One half of a chest buckle has to hang from a flat webbing rail on a shoulder pad, close to the pad, and slide along that rail. The datum is the rail's centre line.

- The rail is 20 mm wide and 1 mm thick, with 1.5 mm of room between it and the pad.
- The buckle's bar lies parallel to the rail, 30 mm from the datum. It is 3 mm thick, beside a slot of 22 × 5 mm.
- The length is fixed; the buckle's other half does the adjusting.
- Any sewn joint under load overlaps by 1.5 widths of the material.
- Light pull across the chest, straight away from the rail.
- Sweat, and washing at 30 °C.
- 3,000 a year.

A closed ring round both rail and bar needs no hardware and slides by itself. The 22 mm slot takes 20 mm webbing, 1 mm thick, which also passes through the 1.5 mm behind the rail.

The ring turns round the buckle's bar at 30 mm and comes back round the rail in a turn centred 16 mm beyond the rail's centre line. Its inner face is then 7 mm past the rail's edge, so the ring slides freely while it is slack. A pull across the chest takes up these 7 mm: the ring then bears on the rail's edge, and the bar stands about 37 mm from the datum. The pull is let off before the ring is slid.

The ends overlap by 30 mm, which is 1.5 times the width. The lap lies on the side away from the pad, because only one layer fits behind the rail. In all it takes about 133 mm of webbing, hot-cut from the reel so that the ends are sealed, then creased at the two turns. The ring is sewn shut only after it has been threaded through rail and buckle.

The part in CadQuery (millimetres):

```python
"""Chest loop. x runs from the rail's centre line toward the buckle, and z toward the pad.

The middle of the rail's thickness lies at z = -1.5, the pad's face at z = 0.5 and the middle of the buckle's bar at z = -2.5.
"""

from math import asin, atan2, cos, hypot, sin
import cadquery as cq

CLOTH = 1
CHEST_WEB = 20
LAYER_GAP = 0.04
LAP_WIDTHS = 1.5  # a loaded end of webbing overlaps by this many widths
CHEST_SHORT_L = 30

CHEST_LAP = LAP_WIDTHS * CHEST_WEB
ROUND_RAIL = (-16, -2, 1.5)  # x, z and radius of the strap's middle
SOCKET_Z = -2.5
ROUND_BAR = (CHEST_SHORT_L, SOCKET_Z, 2)
START = (CHEST_LAP - 8, -3.5 + LAYER_GAP)
END_X = -8

half = CLOTH / 2
start_x, start_z = START
rail_x, rail_z, rail_r = ROUND_RAIL
bar_x, bar_z, bar_r = ROUND_BAR
rail_out, rail_in = rail_r + half, rail_r - half
bar_out, bar_in = bar_r + half, bar_r - half

# The lapped end leans slightly, to meet the bend round the rail at a tangent.
run_x, run_z = start_x - rail_x, rail_z - start_z
lean = asin(rail_r / hypot(run_x, run_z)) - atan2(run_z, run_x)
out_x, out_z = sin(lean), -cos(lean)  # square to the lapped end, toward the strap's outside

result = (
    cq.Workplane("XZ")
    # outside of the strap
    .moveTo(start_x + half * out_x, start_z + half * out_z)
    .lineTo(rail_x + rail_out * out_x, rail_z + rail_out * out_z)
    .threePointArc((rail_x - rail_out, rail_z), (rail_x, rail_z + rail_out))
    .lineTo(bar_x, bar_z + bar_out)
    .threePointArc((bar_x + bar_out, bar_z), (bar_x, bar_z - bar_out))
    .lineTo(END_X, bar_z - bar_out)
    # inside of the strap
    .lineTo(END_X, bar_z - bar_in)
    .lineTo(bar_x, bar_z - bar_in)
    .threePointArc((bar_x + bar_in, bar_z), (bar_x, bar_z + bar_in))
    .lineTo(rail_x, rail_z + rail_in)
    .threePointArc((rail_x - rail_in, rail_z), (rail_x + rail_in * out_x, rail_z + rail_in * out_z))
    .lineTo(start_x - half * out_x, start_z - half * out_z)
    .close()
    .extrude(CHEST_WEB / 2, both=True)
)
```
